- The lifting boom of a glazing machine hinges at the top of its mast. This part carries the hinge's bushes through the mast.
- Mast: rectangular steel tube, 80 mm wide along the hinge axis, with 6 mm walls.
- Bushes: two flanged composite bushes to ISO 3547, one from each end. Bore 30, outside 34, 26 mm long overall, flange 42 × 2 mm.
- Boom: two cheek plates with inner faces 90 mm apart, centred on the mast. They turn with the 30 mm pin and must not rub on the mast.
- Load: up to 20 kN across the axis, mostly upward, shared by both bushes. Slow swings through 80°.
- Dust and occasional rain.
- Yearly need: 200.

Two bushes must sit in line in a thin-walled tube and pass 20 kN into its walls. A sleeve right through the mast does both. I turn it from S355 tube, which welds readily to the mast, and ream the 34 mm bore after welding, because the weld heat pulls it out of round.

Its length is 85 mm. That stands 2.5 mm proud of the mast each side, enough for a weld below the bush flange. With two 2 mm flanges it comes to 89 mm, leaving 1 mm of end play between the cheeks.

The outside is 40 mm, so the wall is 3 mm. It can be that thin because each bush reaches across the mast wall and the load passes straight through: 10 kN on 40 × 6 mm is 42 MPa. Half-millimetre chamfers lead the bushes in.

CAD program (build123d, mm):

```python
"""Pivot sleeve."""

from build123d import *

LEAD_IN = 0.5
MAIN_PIN_D = 30
MAIN_BUSH = (MAIN_PIN_D, 34, 26, 42, 2)
PIVOT_SLEEVE_D, PIVOT_SLEEVE_L = 40, 85


def outline(corners):
    """A polygon with its corners rounded."""
    with BuildSketch() as sketch:
        Polygon(*[c[:2] for c in corners], align=None)
        for x, y, *radius in corners:
            if radius:
                fillet(sketch.vertices().sort_by_distance((x, y, 0))[0], radius[0])
    return sketch.sketch


def half_section(profile):
    """Half the section of a turned piece, to revolve about z."""
    return Plane.XZ * outline([(d / 2, *rest) for d, *rest in profile])


def ring_profile(bore, d, z0, z1, edge=LEAD_IN):
    """A sleeve, or a pin if it has no bore, with a lead-in at each edge."""
    outside = [(d - 2 * edge, z0), (d, z0 + edge), (d, z1 - edge), (d - 2 * edge, z1)]
    return outside + ([(bore + 2 * edge, z1), (bore, z1 - edge), (bore, z0 + edge), (bore + 2 * edge, z0)] if bore else [(0, z1), (0, z0)])


def span(size):
    return -size / 2, size / 2


bore_d = MAIN_BUSH[1]
d = PIVOT_SLEEVE_D
length = PIVOT_SLEEVE_L

with BuildPart() as sleeve:
    revolve(half_section(ring_profile(bore_d, d, *span(length))))

result = sleeve.part
```
